At each end of a chiller's condenser, a plate must hold the copper tubes, close the side of the air duct and join the cabinet's front frame to a fan shroud 90 mm behind it; with two per machine, 5,000 are needed a year. The fin pack is 64 mm deep, 200 mm high and 192.2 mm wide, its front 2 mm behind the frame, and its twelve 9.5 mm tubes, which are expanded into the plates, stand in two upright rows 18 and 50 mm behind the frame, six to a row at 32 mm pitch about mid-height. Tapping screws of 4.2 mm come through frame and shroud, 107 mm from the condenser's centreline and 72 mm above and below mid-height; together the plates carry the condenser and a 1.7 kg fan on the shroud, in moving room air.

The plate is a plain channel: a 90 x 200 mm web against the fins and two 18 mm flanges, one on the frame and one on the shroud. The web spans the whole gap between them, so the fan cannot draw air in beside the fins.

The flanges turn outward. That puts the screws beside the fin pack, where a driver can reach them, and keeps the duct clear.

I cut it by laser from 1.5 mm galvanised sheet and bend it. The zinc is its protection, so it needs no paint. Expanding the tubes locks them in their holes. These are 9.7 mm, because 9.5 mm, the tube's own size, would leave no play to push twelve tubes through; the tubes are expanded to fill them. The same tubes pass through the fins, so I have asked the fin pack's designer to bore its collars 9.7 mm too, in place of 9.5 mm. Each flange has two 3.3 mm pilot holes, in which 4.2 mm tapping screws cut their own thread, so no nuts are needed.

Every hole is symmetrical about mid-height. Turned over, the same plate fits the other end of the condenser.

The part in build123d (millimetres):

```python
"""End plate, drawn where it stands in the machine: x runs from the cabinet's back to its front, z up from the bench.

The front frame's rear face is at x = 442, the condenser's centreline at y = 0 and its mid-height at z = 145.
"""

from build123d import *

DEPTH = 445
SHEET_T = 1.5
FRAME_X = DEPTH - 1.5
PILOT = 3.3
COIL_TUBE = (9.5, 0.7, 20)
CONDENSER_X, CONDENSER_Z, SHROUD_X, END_FLANGE = 408, 145, 352, 18
FIN, FIN_T, FIN_PITCH, FINS, TUBE_PITCH = (64, 200), 0.2, 3.2, 61, 32
FIN_STACK = (FINS - 1) * FIN_PITCH + FIN_T
CONDENSER_HALF = FIN_STACK / 2
TUBE_XS = [CONDENSER_X + s * TUBE_PITCH / 2 for s in (-1, 1)]
TUBE_ZS = [CONDENSER_Z + (k - 2.5) * TUBE_PITCH for k in range(6)]
CONDENSER_SCREWS = [(y, CONDENSER_Z + z) for y in (-107, 107) for z in (-72, 72)]
CUT = Mode.SUBTRACT


def level(z):
    return Plane.XY.offset(z)


def across(x):
    return Plane.YZ.offset(x)


def along(y):
    return Plane.XZ.offset(-y)


def rods(plane, d, spots, length, taper=0, mode=Mode.ADD):
    with BuildSketch(plane) as sketch, Locations(*spots):
        Circle(d / 2)
    extrude(sketch.sketch, length, taper=taper, mode=mode)


def holes(plane, d, spots, reach=2):
    rods(plane.offset(-reach), d, spots, 2 * reach, mode=CUT)


def folded(plane, corners, t, start, end):
    """Sheet bent round outside corners that run anticlockwise; the inside radius is one thickness."""
    with BuildSketch(plane.offset(start)) as section:
        with BuildLine():
            FilletPolyline(*corners, radius=2 * t)
            offset(amount=t, side=Side.LEFT)
        make_face()
    extrude(section.sketch, end - start, dir=plane.z_dir)


y, front = CONDENSER_HALF, FRAME_X - SHEET_T
with BuildPart() as part:
    folded(level(CONDENSER_Z), [(SHROUD_X, y + END_FLANGE), (SHROUD_X, y), (front, y), (front, y + END_FLANGE)], SHEET_T, -FIN[1] / 2, FIN[1] / 2)
    holes(along(y), COIL_TUBE[0] + 0.2, [(x, z) for x in TUBE_XS for z in TUBE_ZS])  # play to push the tubes through; expanding them fills it
    for x in (SHROUD_X, front):
        holes(across(x), PILOT, CONDENSER_SCREWS[2:])

result = part.part
```
